An upright soft robot hand of up to 140 g, its centre of mass about 80 mm up and 7 mm behind the wrist's front face, needs a foot on which it stands loose on a level bench, empty. From the middle of that front face, the wrist (57 wide, 12.5 deep) is held from below by M2 screws 7 back at ±24, with nuts 6.5 mm above the foot. A heel block behind it, reaching 18 back and 64.3 wide, with a tenon 37.6 wide that runs forward into the hollow wrist, is screwed from above with M2 at 15.35 back, ±29.5, and has a 3 mm hole and a 3 × 4 mm slot, 2.5 deep, at 7 back, ±14, to locate it. M2.5 bench screws pass through both at 15.35 back, ±22. Nothing may stand out underneath; the place is wet, up to 70 °C, and five are made a year.

Tipping forward or back decides the depth. The plate is 25 mm deep, from 5 mm before the wrist's face to 20 mm behind it, which puts the centre of mass near its middle, 12 mm from the front edge and 13 mm from the rear: atan(12/80) gives about 8.5 degrees forward, and atan(13/80) about 9.2 degrees back. It is 66 mm wide, to carry the heel block.

The 4 mm thickness comes from the fasteners. The wrist screws' heads sink 2 mm into the underside, leaving 2 mm of resin under each head. The heel block's nuts sit in hexagonal pockets 2.6 mm deep, with 1.4 mm above them.

Two pegs, 2.6 mm across and 2 mm high, enter the block's hole and slot with 0.2 mm of play on each side; the slot forgives errors in their spacing. The foot is printed in resin with the pegs upward, and their tops are chamfered.

CAD program (CadQuery, mm):

```python
"""Foot."""

import math

import cadquery as cq

FIT = 0.2  # play on each side between printed pieces
LEAD = 0.4  # lead-in chamfers
PALM_T = 12.5
COVER_T = 2
SEAM = 1
BACK_WALL = 1.5
PARTING = -COVER_T - SEAM
BACK = -PALM_T
FLOOR = BACK + BACK_WALL
MIDDLE = (PARTING + FLOOR) / 2  # the wrist's screws and the pegs lie in this plane
HEAD_D = 4
CLEAR_D = 2.4
NUT_AF = 4
NUT_SINK = 2.6
BOND = 0.1  # the nuts are set in epoxy, with this gap on each side
NUT_ROOM = NUT_AF + 2 * BOND
WRIST_Y = 24
FOOT_W, FOOT_D, FOOT_T, FOOT_FRONT = 66, 25, 4, 5
FOOT_SCREWS = [(MIDDLE, -WRIST_Y), (MIDDLE, WRIST_Y)]  # from below into the wrist's posts
FOOT_SINK = 2
PEG_Y = 14
PEG_H = 2
PEG_HOLE = 3
PEG_D = PEG_HOLE - 2 * FIT
PEGS = [(MIDDLE, -PEG_Y), (MIDDLE, PEG_Y)]
BLOCK_BACK = -18
BLOCK_D = BACK - FIT - BLOCK_BACK
EAR_X = BLOCK_BACK + BLOCK_D / 2
EAR_Y = 29.5
EARS = [(EAR_X, -EAR_Y), (EAR_X, EAR_Y)]
FIXING_D, FIXING_Y = 2.9, 22  # ISO 273 clearance for two M2.5 screws, through block and foot into a bench or an arm's flange
FIXINGS = [(EAR_X, -FIXING_Y), (EAR_X, FIXING_Y)]


def nut_pocket():
    """A hexagon with a flared mouth at z = 0, sunk toward +z."""
    across_corners = 1 / math.cos(math.pi / 6)
    mouth = (
        cq.Workplane("XY")
        .polygon(6, (NUT_ROOM + 2 * LEAD) * across_corners)
        .extrude(2 * LEAD, taper=45)
    )
    return cq.Workplane("XY").polygon(6, NUT_ROOM * across_corners).extrude(NUT_SINK).union(mouth)


pegs = cq.Workplane("XY", origin=(0, 0, FOOT_T)).pushPoints(PEGS).circle(PEG_D / 2).extrude(PEG_H)
foot = (
    cq.Workplane("XY", origin=(FOOT_FRONT - FOOT_D / 2, 0, 0))
    .box(FOOT_D, FOOT_W, FOOT_T, centered=(True, True, False))
    .union(pegs)
    .faces(">Z")
    .edges()
    .chamfer(LEAD)
)
foot = foot.cut(cq.Workplane("XY").pushPoints(FOOT_SCREWS + EARS).circle(CLEAR_D / 2).extrude(FOOT_T))
foot = foot.cut(cq.Workplane("XY").pushPoints(FIXINGS).circle(FIXING_D / 2).extrude(FOOT_T))

# Heads and nuts sink into the underside
foot = foot.cut(cq.Workplane("XY").pushPoints(FOOT_SCREWS).circle(HEAD_D / 2 + LEAD).extrude(FOOT_SINK))
for x, y in EARS:
    foot = foot.cut(nut_pocket().translate((x, y, 0)))

result = foot
```
